- Folding propeller blade for a rotor that turns clockwise seen from above. Two to a rotor, three such rotors on a drone: 1,800 a year.
- Datum: the blade's pivot, 35 mm from the rotor's axis and parallel to it.
- Pivot: steel sleeve, 11.96 mm outside. The space between hub and top bar is 14 mm high and also holds two 0.5 mm washers and a spring 1 mm high.
- The blade swings freely and is pulled straight by rotation. Parked, the pair lies side by side with pivots 70 apart. Each blade then leans 2.5° toward the other, so one's leading edge lies over the other's trailing edge.
- A round buffer, 30 mm across, stands on the rotor's axis and stops a lagging blade.
- The next rotor's axis is 1,010 mm away, with blades of the same length.
- Lift: 92 N a blade at 3,950 rpm, 48 N in hover.
- Sun, crop chemicals, grit.

Rotation loads the blade far more than lift does. At about 106 g, with its centre of mass 198 mm from the rotor's axis, it pulls 0.106 × 0.198 × 414² = 3.6 kN. That is about 28 MPa on average across the shank beside the root. With bending and local peaks I estimate 63 MPa in the shank and 70 MPa beside the bore, which needs a test.

PPS with 40% glass is stiff, strong at 190 MPa, and takes up no water, so balance holds in spray. Moulding gives every blade the same twist.

The tip is 428 mm from the pivot, which leaves 84 mm to the next rotor's tips. The chord peaks at 68 mm, which is 65 seen from above. The pitch falls from 18° there to 6° at the tip, where the air arrives faster.

The root is 36 mm across and 12 thick, to fill the hub's space. Ring grooves in both faces leave a 3.2 mm web, so no wall is thick enough to sink or hold voids. The shank stays flat near the root and then blends into the aerofoil.

The model, in CadQuery:

```python
"""Clockwise blade."""

import math
import cadquery as cq

BLADE_ROOT_D, BLADE_ROOT_T, BLADE_BORE, BLADE_LAND = 36, 12, 12.2, 0.8
BLADE_GROOVE_R, BLADE_WEB = (10.1, 14.4), 3.2  # the root is cored out and the shank kept under 4.5 thick
SHANK_X = (20, 70)  # the flat shank blends into the aerofoil
BLADE_FOIL = ((0.06, 0.7, 0.7), (0.18, 0.98, 0.98), (0.35, 0.98, 1), (0.6, 0.72, 1), (0.82, 0.3, 0.88))  # share of the chord; thickness there in the aerofoil and in the shank
BLADE_ROWS = [(20, 33, 4.3, 0, 0), (40, 41, 4.3, 5, 2), (65, 53, 4.4, 11, 4), (100, 63, 4.4, 17, 5), (140, 65, 4.4, 18, 5),
              (200, 59, 4.2, 14, 3), (280, 47, 3.6, 10, 1), (355, 35, 2.8, 8, 0), (400, 25, 2.2, 7, -0.5), (416, 20, 2, 6, -2), (428, 14, 1.6, 6, -5)]


def tan(a):
    return math.tan(math.radians(a))


def revolved(profile):
    """A round piece about z from its (radius, z) corners."""
    return cq.Workplane("XZ").polyline(profile).close().revolve(360, (0, 0, 0), (0, 1, 0))


def blade_edges(row, hand):
    """The leading and the trailing edge at one row."""
    x, chord, _, pitch, z = row
    return cq.Vector(x, hand * chord / 2, z), cq.Vector(x, -hand * chord / 2, z - chord * tan(pitch))


def blade_section(row, hand):
    nose, tail = blade_edges(row, hand)
    land, belly = cq.Vector(0, 0, BLADE_LAND / 2), row[2] - BLADE_LAND
    flat = min(max((SHANK_X[1] - row[0]) / (SHANK_X[1] - SHANK_X[0]), 0), 1)
    shape = [(f, foil + (shank - foil) * flat) for f, foil, shank in BLADE_FOIL]
    share = 0.8 - 0.3 * flat
    back = [nose + (tail - nose) * f + land + cq.Vector(0, 0, belly * t * share) for f, t in shape]
    face = [nose + (tail - nose) * f - land - cq.Vector(0, 0, belly * t * (1 - share)) for f, t in shape]
    steps = [0, *[f for f, _ in shape], 1]
    return cq.Wire.assembleEdges([
        cq.Edge.makeSpline([nose + land, *back, tail + land], parameters=steps),
        cq.Edge.makeLine(tail + land, tail - land),
        cq.Edge.makeSpline([nose - land, *face, tail - land], parameters=steps),
        cq.Edge.makeLine(nose - land, nose + land),
    ])


def blade_rows():
    return [(8, 25, *BLADE_ROWS[0][2:]), *BLADE_ROWS]


def blade_root():
    r, h = BLADE_ROOT_D / 2, BLADE_ROOT_T / 2
    return revolved([(0, -h), (r - 0.3, -h), (r, 0), (r - 0.3, h), (0, h)])


def blade(hand):
    # Blades are sorted into pairs within 0.2 g and 40 g mm, and each hub is balanced to G 6.3 together with the turning part of the motor under it.
    sections, (inner, outer) = [blade_section(row, hand) for row in blade_rows()], BLADE_GROOVE_R
    piece = cq.Workplane(obj=cq.Solid.makeLoft(sections)).union(blade_root())
    for s in (1, -1):
        piece = piece.cut(revolved([(inner + 0.2, s * BLADE_WEB / 2), (outer - 0.2, s * BLADE_WEB / 2),
                                    (outer, s * BLADE_ROOT_T / 2), (inner, s * BLADE_ROOT_T / 2)]))
    bore = cq.Workplane("XY").circle(BLADE_BORE / 2).extrude(BLADE_ROOT_T, both=True)
    return piece.cut(bore)


result = blade(-1)
```
